Carries the payload of a linear axis. Datum: screw axis and slide middle; y away from the motor.
- Guide blocks: two, 40 wide, at y ±30, tops 15.5 below; M3 threads 28 x 28 on each; lined up before meeting the rail.
- Nut: 24 mm body, 30 long; flange seat at y 53.5; four M4 on a 32 mm circle, 30° from horizontal.
- Body: slot 26.2 wide, top 20 above.
- Cover strip passes over at 28.9, radius 75, on bars: seats at 24.1, x ±5, 2 mm pegs at y ±8.
- Load face 32 above: M5 at ±24, ±30.5; 7 mm sleeves at (24, 7.5) and (-24, -7.5); 4 mm dowels at (±24, 0).
- Switch flag, on either side: two M3 at y ±15.5, 23.7 above, on faces at x ±29.8.
- Buffer at y -48: 17.2 mm bore, stretched over an 18 mm spigot; 24 outside.
- Snap-on cover: barbs at y ±25, tops 22.35. Magnets: 6 x 3, outer faces x ±23, 1.5 below.
- 1,800 N vertical, 600 N sideways, 29.1 N m roll, 31.8 N m pitch.
- 5,000 a year.

The load must pass from two pads, under a strip and through a slot, to the blocks. Milling that from solid would waste most of the metal, so I die-cast it in A380 and machine the block seat, pad tops, nut seat and holes.

A continuous neck 24 mm wide leaves 1.1 mm on each side of the slot. Wings up to 8 mm thick stand on it with 2.2 mm root radii. Their tops follow the strip's curve 0.5 mm below it. I estimate about 120 MPa at the neck in roll, against 138 MPa fatigue strength, to be tested.

Below, an arched frame with window openings saves metal and gives even walls. A milled shoulder, 2.5 mm high, lets both blocks be pushed into line before their screws are tightened.

The nut's bore is cast 0.3 mm small per side at its mouth and, through its draft, 1.1 mm at its floor, and finished to 24 mm. A 25 mm collar behind the buffer's spigot backs the rubber over its whole face. Notches under the pads hold the cover; the die forms them without extra slides.

The model, in FreeCAD:

```python
"""Slide."""

import FreeCAD as App
import Part
from FreeCAD import Vector
from math import cos, degrees, radians, sin, tan

AXIS_HEIGHT = 40
LEAD_IN = 0.3
DRAFT = 1.5
CORE_DRAFT = 2
FINE_DRAFT = 1
CAST_STOCK = 0.3
DRILL_POINT = 118
TAP_DRILL = {2: 1.6, 3: 2.5, 4: 3.3, 5: 4.2, 36: 34.5}
CLEARANCE = {2: 2.4, 3: 3.4, 4: 4.5}
PROFILE_W = 60
DEAD_LENGTH = 143  # taken up by the carriage and the bearing bosses
BOTTOM = -AXIS_HEIGHT
TOP = BOTTOM + PROFILE_W
RECESS_DEPTH = 0.25
SENSOR_Z = -1.5
SEAT_Z = -29.5
REAM_STOCK, REAM_RUN_OUT = 0.2, 0.6
BLOCK_W = 40
BLOCK_H = 14
BLOCK_HOLES_X = 28
BLOCK_HOLES_Y = 28
BLOCK_SPACING = 60
BLOCK_TOP = SEAT_Z + BLOCK_H
DRIVE_BOSS_L = 10.5
END_BOSS_L = 5
STRIP_T = 0.1
STRIP_Z = TOP - RECESS_DEPTH
CREST_R = 75
FOOT_R = 45
HUMP_ANGLE = 18
HUMP_STRAIGHT = 10.5
HUMP_RISE = (CREST_R + FOOT_R + STRIP_T) * (1 - cos(radians(HUMP_ANGLE))) + HUMP_STRAIGHT * sin(radians(HUMP_ANGLE))
HUMP_TOP = STRIP_Z + HUMP_RISE
NUT_D = 24
NUT_L = 30
FLANGE_T = 10
FLANGE_PCD = 32
FLANGE_ANGLE = 30
FLANGE_HOLES = [(i * FLANGE_PCD / 2 * cos(radians(FLANGE_ANGLE)), k * FLANGE_PCD / 2 * sin(radians(FLANGE_ANGLE))) for i in (-1, 1) for k in (-1, 1)]
SPIGOT_D, SPIGOT_L = 18, 4  # the slide's spigot for its buffer; the nut's end cap carries another in the same way
BUFFER_L = 8
PAD_TOP, PAD_X, PAD_W, PAD_L, PAD_R = 32, 24, 7.4, 72, 1
PAYLOAD_PITCH, SLEEVE_Y, SLEEVE_BOSS_D = 61, 7.5, 8.4
SLEEVE_D, SLEEVE_DEPTH, DOWEL_D, DOWEL_DEPTH = 7, 1.6, 4, 5
CORNER_HOLES = [(i * PAD_X, k * PAYLOAD_PITCH / 2) for i in (-1, 1) for k in (-1, 1)]
SLEEVE_HOLES = [(i * PAD_X, i * SLEEVE_Y) for i in (-1, 1)]
DOWEL_HOLES = [(i * PAD_X, 0) for i in (-1, 1)]
FLAG_PAD_X, FLAG_PAD_L, FLAG_PAD_TOP = 29.8, 38, 26.2
FLAG_PITCH, FLAG_Z, FLAG_THREAD, FLAG_DRILL = 31, 23.7, 5, 6.5
NUT_FACE = 53.5  # the nut sits at the far end, well away from the stiff fixed bearing
BUFFER_SEATS = (DRIVE_BOSS_L + END_BOSS_L + 2 * BUFFER_L + NUT_FACE + FLANGE_T - DEAD_LENGTH, NUT_FACE + FLANGE_T)
BODY_END, BASE_END, TUBE_D = -40.5, -47.8, 21  # toward the motor
COLLAR_D, COLLAR_L = 25, 1  # backs the buffer's whole face, and falls away to the tube clear of the block screws' ways
BODY_W, BODY_TOP, BASE_TOP, SHELF_TOP, ARCH_W, NECK_W, NECK_R = 37, 12.5, -11, -11.9, 21.5, 24, 2.2
DATUM_W, DATUM_H = 3, 2.5  # the milled shoulder that both blocks bear on, on the side of the rail's datum edge
ARCH_END, ARCH = 17, [(37, 19), (27, 22.4)]  # top of the frame under the strip
INNER_WINDOW, INNER_WINDOW_TOP = (3, 20.5), 17.8
OUTER_WINDOWS, OUTER_WINDOW_TOPS, WINDOW_R = [(-26, -36.5), (26, 47.2)], (17, 13.5), 2
WING_L, WING_GAP, WING_R = 57, 0.5, 1.5
WING_UNDER = 20.2  # its draft leaves 0.7 above the profile at the sides, which a 1 mm wire can't pass
STEP_Y, STEP_Z = 29, 21.9  # under the pads' ends the die's parting steps up over the arch
CATCH_X, CATCH_Y, CATCH_Z = 27, 25, 22.4  # four notches in the pads' lower outer edges take the cover's barbs
CATCH_L, CATCH_R, CATCH_FLARE = 4.5, 0.5, 10
BLOCK_SCREWS = [(i * BLOCK_HOLES_X / 2, (k * BLOCK_SPACING + n * BLOCK_HOLES_Y) / 2) for i in (-1, 1) for k in (-1, 1) for n in (-1, 1)]
BLOCK_SCREW_SEAT, BLOCK_SCREW_ACCESS = BLOCK_TOP + 3, 6
NUT_BORE_DEPTH, SCREW_WAY_D = NUT_L + 1, 14.5
MAGNET_D, MAGNET_T, MAGNET_POCKET_D, MAGNET_X, MAGNET_BOSS_D, MAGNET_CORE = 6, 3, 6.1, 23, 10.5, 11
BAR_X = 5
BAR_FOOT = 24.1
BAR_TROUGH = 15.6
PEG_D, PEG_L, PEG_Y = 2, 2.5, 8
ORIGIN, X, Y, Z = Vector(0, 0, 0), Vector(1, 0, 0), Vector(0, 1, 0), Vector(0, 0, 1)
XZ = App.Placement(ORIGIN, App.Rotation(X, 90))
YZ = App.Placement(ORIGIN, App.Rotation(Vector(1, 1, 1), 120))
SIDES = [YZ, App.Placement(ORIGIN, App.Rotation(Z, 180)) * YZ]


def slope(length, angle):
    return length * tan(radians(angle))


def level(z):
    return App.Placement(Vector(0, 0, z), App.Rotation())


def outline(corners, inset=0.0, height=0.0):
    """A closed wire through (u, v) or (u, v, corner radius), with its sides moved in by inset."""
    points = [Vector(c[0], c[1], height) for c in corners]
    following = points[1:] + points[:1]
    area = sum(p.x * q.y - q.x * p.y for p, q in zip(points, following))
    turn = 1 if area > 0 else -1
    inward = []
    for p, q in zip(points, following):
        way = (q - p).normalize()
        inward.append(Vector(-way.y * turn, way.x * turn, 0))
    bends = []
    for i, corner in enumerate(corners):
        before, after = inward[i - 1], inward[i]
        mitre = (before + after) * (1 / (1 + before.dot(after)))
        p = points[i] + mitre * inset
        if len(corner) > 2 and corner[2]:
            convex = 1 if before.cross(after).z * turn > 0 else -1
            radius = corner[2] - convex * inset
            centre = p + mitre * (convex * radius)
            middle = centre + (p - centre).normalize() * radius
            bends.append((centre - before * (convex * radius), middle, centre - after * (convex * radius)))
        else:
            bends.append((p, None, p))
    edges = []
    for (start, middle, end), (target, _, _) in zip(bends, bends[1:] + bends[:1]):
        if middle is not None:
            edges.append(Part.Arc(start, middle, end).toShape())
        edges.append(Part.LineSegment(end, target).toShape())
    return Part.Wire(edges)


def both_sides(half):
    """The corners of a symmetric outline from those of its right half."""
    return [*half, *[(-c[0], *c[1:]) for c in reversed(half)]]


def oblong(centre, width, height, radius=0):
    u, v = centre
    return [(u + i * width / 2, v + k * height / 2, radius) for i, k in ((-1, -1), (1, -1), (1, 1), (-1, 1))]


def flank(near, far):
    """The flat or conical face between two lines or two arcs."""
    a, b = near.valueAt(near.FirstParameter), near.valueAt(near.LastParameter)
    c, d = far.valueAt(far.LastParameter), far.valueAt(far.FirstParameter)
    if isinstance(near.Curve, Part.Circle):
        angle = degrees(near.LastParameter - near.FirstParameter)
        return Part.makeLine(a, d).revolve(near.Curve.Center, near.Curve.Axis, angle)
    return Part.Face(Part.makePolygon([a, b, c, d, a]))


def drafted(corners, place, length, angle, both=False):
    """An extrusion that narrows by an angle of draft, or widens if this is negative."""
    if both:
        halves = [drafted(corners, place, end, angle) for end in (length, -length)]
        return halves[0].fuse(halves[1]).removeSplitter()
    near, far = outline(corners), outline(corners, slope(abs(length), angle), length)
    flanks = [flank(a, b) for a, b in zip(near.Edges, far.Edges)]
    prism = Part.makeSolid(Part.makeShell([Part.Face(near), Part.Face(far), *flanks]))
    return prism.transformed(place.toMatrix())


def lengthwise(corners, length):
    """An extrusion of the section (x, z) by length both ways along y."""
    face = Part.Face(outline(corners, height=-length))
    return face.extrude(Vector(0, 0, 2 * length)).transformed(XZ.toMatrix())


def turned(corners, axis=Z):
    """A round piece from its half section (radius, position along the axis)."""
    points = [Vector(r, 0, 0) + axis * h for r, h in corners]
    return Part.Face(Part.makePolygon(points + points[:1])).revolve(ORIGIN, axis, 360)


def drilled(steps, mouth=0.0, point=True):
    """A hole down from z = 0 through steps of (diameter, depth), with a countersunk mouth and the drill's point."""
    corners, top = [(0, 0)], 0
    if mouth:
        corners.append((steps[0][0] / 2 + mouth, 0))
        top = mouth
    for d, depth in steps:
        corners += [(d / 2, -top), (d / 2, -depth)]
        top = depth
    corners.append((0, -top - (slope(steps[-1][0] / 2, 90 - DRILL_POINT / 2) if point else 0)))
    return turned(corners)


def tapped(size, thread, drill):
    return drilled([(size, thread), (TAP_DRILL[size], drill)], mouth=0.2)


def reamed(d, depth):
    """A blind hole for a dowel, which stops where the reamer did."""
    return drilled([(d, depth), (round(d - REAM_STOCK, 1), depth + REAM_RUN_OUT)], mouth=LEAD_IN)


def copies(shape, place, spots):
    """Copies of a shape at spots given in the frame of place."""
    return [shape.transformed((place * App.Placement(Vector(*spot), App.Rotation())).toMatrix()) for spot in spots]


def under_wings():
    """The room under the slide's wings and pads, with the notches for the cover's barbs. It opens toward both sides."""
    side = both_sides([(PAD_L, BOTTOM), (PAD_L, STEP_Z), (STEP_Y + 0.8, STEP_Z), (STEP_Y, WING_UNDER)])
    notch = both_sides([(CATCH_L / 2 + slope(CATCH_Z - WING_UNDER, CATCH_FLARE), WING_UNDER), (CATCH_L / 2, CATCH_Z, CATCH_R)])
    notches = []
    for side_face in SIDES:
        for y in (-CATCH_Y, CATCH_Y):
            floor = side_face * App.Placement(Vector(y, 0, CATCH_X), App.Rotation())
            notches.append(drafted(notch, floor, PROFILE_W - CATCH_X, -FINE_DRAFT))
    return drafted(side, YZ, PROFILE_W, -FINE_DRAFT, both=True).multiFuse(notches).removeSplitter()


def under_base():
    """The room for the guide blocks as cast. It opens toward +x, away from the datum shoulder."""
    wall, seat, far = CAST_STOCK - BLOCK_W / 2, BLOCK_TOP - CAST_STOCK, 2 * PROFILE_W
    roof = [(x, seat + slope(x - BODY_W / 2, FINE_DRAFT)) for x in (wall, far)]
    return lengthwise([(wall, -far), (far, -far), roof[1], roof[0]], far)


def mounting_pads():
    """The two mounting pads, each swelling round its sleeve seat."""
    top, length = PAD_TOP + CAST_STOCK, PAD_TOP + 1 - WING_UNDER
    pads = [drafted(oblong(centre, PAD_W, PAD_L, PAD_R), level(top), -length, -FINE_DRAFT) for centre in DOWEL_HOLES]
    r = SLEEVE_BOSS_D / 2
    pads += [Part.makeCone(r, r + slope(length, FINE_DRAFT), length, Vector(x, y, top), Vector(0, 0, -1)) for x, y in SLEEVE_HOLES]
    return pads


def slide_cores():
    """What the two end cores of the die leave free: the nut's seat and the way for the screw."""
    face, floor, rib, far = NUT_FACE + 1, NUT_FACE - NUT_BORE_DEPTH, OUTER_WINDOWS[0][0] - 2, BUFFER_SEATS[0] - SPIGOT_L
    nut, way = NUT_D / 2 - CAST_STOCK, SCREW_WAY_D / 2
    head = [(0, face), (nut, face), (nut - slope(face - floor, DRAFT), floor), (way + slope(floor - rib, DRAFT), floor), (way, rib), (0, rib)]
    tail = [(0, rib - 4), (way - slope(rib - 4 - far, DRAFT), rib - 4), (way, far), (0, far)]
    return [turned(section, Y) for section in (head, tail)]


def slide_wings():
    """The wings, their two pads, and the neck that carries them through the profile's slot."""
    root = WING_UNDER + slope(NECK_W / 2, FINE_DRAFT)
    r, pad = CREST_R - WING_GAP, PAD_X - PAD_W / 2 + 0.1
    neck = Part.makeBox(NECK_W, 4 * PAD_L, 4 * PAD_L, Vector(-NECK_W / 2, -2 * PAD_L, -2 * PAD_L))
    beside_neck = under_wings().cut(neck)
    # their top follows the strip's crest and blends into the pads
    section = both_sides([(pad, r, WING_R), (pad, r + 2 * WING_R), (PAD_X, r + 2 * WING_R), (PAD_X, r / 2)])
    centre = Vector(0, 0, HUMP_TOP - CREST_R)
    wings = Part.Face(outline(section, height=centre.z)).revolve(centre, X, 180)
    wings = wings.common(drafted(oblong((0, 0), PROFILE_W, WING_L), level(BODY_TOP - 1), PAD_TOP - BODY_TOP, FINE_DRAFT))
    # pads for a switch flag
    flag_pads = [drafted(oblong((side * (FLAG_PAD_X - PAD_W / 4), 0), PAD_W / 2, FLAG_PAD_L), level(WING_UNDER),
                         FLAG_PAD_TOP - WING_UNDER, FINE_DRAFT) for side in (-1, 1)]
    wings = wings.multiFuse(mounting_pads() + flag_pads).removeSplitter()
    wings = wings.cut(beside_neck).removeSplitter()
    return wings.makeFillet(NECK_R, [e for e in wings.Edges if abs(abs(e.CenterOfMass.x) - NECK_W / 2) < 0.01 and abs(e.CenterOfMass.z - root) < 0.01])


def slide_casting():
    """Wings and pads on an arched frame of five bulkheads. The die parts at x = 0, and under the base at the datum shoulder."""
    face = NUT_FACE + CAST_STOCK + slope(BODY_W / 2, DRAFT)
    foot = BLOCK_TOP - DATUM_H - CAST_STOCK - slope(BLOCK_W / 2 + DATUM_W, DRAFT)
    windows = [[(side * INNER_WINDOW[0], INNER_WINDOW_TOP), (side * INNER_WINDOW[1], INNER_WINDOW_TOP)] for side in (-1, 1)]
    windows += [list(zip(ends, OUTER_WINDOW_TOPS)) for ends in OUTER_WINDOWS]
    arch = [(BODY_END, foot), (face, foot), (face, ARCH_END, 2), *ARCH, *[(-y, z) for y, z in ARCH[::-1]], (BODY_END, ARCH_END, 2)]
    body = [(BODY_END, foot), (face, foot), (face, BODY_TOP), (BODY_END, BODY_TOP)]
    slide = slide_wings().fuse(drafted(arch, YZ, ARCH_W / 2, DRAFT, both=True)).removeSplitter()
    slide = slide.fuse(drafted(body, YZ, BODY_W / 2, DRAFT, both=True)).removeSplitter()
    for (y0, z0), (y1, z1) in windows:
        corners = [(y, z, WINDOW_R) for y, z in ((y0, BASE_TOP), (y1, BASE_TOP), (y1, z1), (y0, z0))]
        slide = slide.cut(drafted(corners, YZ, BODY_W, -DRAFT, both=True))
    # the base runs on as a shelf toward the motor and out to the datum shoulder
    base = [(BASE_END, foot), (face, foot), (face, SHELF_TOP), (BASE_END, SHELF_TOP)]
    slide = slide.multiFuse([drafted(base, YZ, BODY_W / 2, DRAFT), drafted(base, YZ, -BLOCK_W / 2 - DATUM_W, DRAFT)]).removeSplitter()
    slide = slide.cut(under_base())
    # trough for the sliding bars
    trough = both_sides([(BAR_TROUGH / 2, BAR_FOOT, WING_R), (BAR_TROUGH / 2 + slope(PAD_TOP - BAR_FOOT, 2 * CORE_DRAFT), PAD_TOP)])
    slide = slide.cut(lengthwise(trough, WING_L))
    # cored bosses for the switching magnets
    bosses, cores = [], []
    for side in (-1, 1):
        out = Vector(side, 0, 0)
        bosses.append(Part.makeCone(MAGNET_BOSS_D / 2 + slope(MAGNET_X, DRAFT), MAGNET_BOSS_D / 2, MAGNET_X, Vector(0, 0, SENSOR_Z), out))
        cores.append(Part.makeCone(MAGNET_D / 2 - 0.5 - slope(MAGNET_CORE, CORE_DRAFT), MAGNET_D / 2 - 0.5, MAGNET_CORE,
                                   Vector(side * (MAGNET_X - MAGNET_CORE), 0, SENSOR_Z), out))
    slide = slide.multiFuse(bosses).removeSplitter().cut(cores)
    # collar and spigot for the buffer at the drive end
    start, seat, tip = BODY_END + 2, BUFFER_SEATS[0], BUFFER_SEATS[0] - SPIGOT_L
    collar = [(TUBE_D / 2, seat + COLLAR_L + (COLLAR_D - TUBE_D) / 2), (COLLAR_D / 2, seat + COLLAR_L), (COLLAR_D / 2, seat)]
    spigot = turned([(0, start), (TUBE_D / 2, start), *collar, (SPIGOT_D / 2, seat),
                     (SPIGOT_D / 2, tip + LEAD_IN), (SPIGOT_D / 2 - LEAD_IN, tip), (0, tip)], Y)
    return slide.fuse(spigot).removeSplitter().cut(slide_cores())


nut_face = App.Placement(Vector(0, NUT_FACE, 0), App.Rotation(X, -90))
slide = slide_casting()

# block seat and datum shoulder, pad tops and nut face are milled
slide = slide.cut(Part.makeBox(PROFILE_W, 4 * NUT_FACE, BLOCK_H, Vector(-BLOCK_W / 2, -2 * NUT_FACE, BLOCK_TOP - BLOCK_H)))
shoulder = BLOCK_TOP - DATUM_H
slide = slide.common(Part.makeBox(2 * PROFILE_W, 4 * NUT_FACE, PAD_TOP - shoulder, Vector(-PROFILE_W, -3 * NUT_FACE, shoulder)))

slide = slide.cut(copies(drilled([(NUT_D, NUT_BORE_DEPTH)], mouth=LEAD_IN, point=False), nut_face, [(0, 0)]))
slide = slide.cut(copies(drilled([(4, NUT_FACE - OUTER_WINDOWS[1][1])], mouth=0.2), nut_face, FLANGE_HOLES))

pad_top = level(PAD_TOP)
through = PAD_TOP - WING_UNDER
slide = slide.cut(copies(drilled([(5, through)], mouth=0.2), pad_top, CORNER_HOLES))
slide = slide.cut(copies(drilled([(SLEEVE_D, SLEEVE_DEPTH), (5, through)]), pad_top, SLEEVE_HOLES))
slide = slide.cut(copies(reamed(DOWEL_D, DOWEL_DEPTH), pad_top, DOWEL_HOLES))
block_screw = drilled([(BLOCK_SCREW_ACCESS, PAD_TOP - BLOCK_SCREW_SEAT), (CLEARANCE[3], PAD_TOP - BLOCK_TOP)], point=False)
slide = slide.cut(copies(block_screw, pad_top, BLOCK_SCREWS))

pegs = [(i * BAR_X, k * PEG_Y) for i in (-1, 1) for k in (-1, 1)]
slide = slide.cut(copies(drilled([(PEG_D, PEG_L + 0.5)]), level(BAR_FOOT), pegs))

for side_face in SIDES:
    flag_holes = [(side * FLAG_PITCH / 2, FLAG_Z, FLAG_PAD_X) for side in (-1, 1)]
    slide = slide.cut(copies(tapped(3, FLAG_THREAD, FLAG_DRILL), side_face, flag_holes))
    slide = slide.cut(copies(drilled([(MAGNET_POCKET_D, MAGNET_T)]), side_face, [(0, SENSOR_Z, MAGNET_X)]))

result = slide.removeSplitter()
Part.show(result)
```
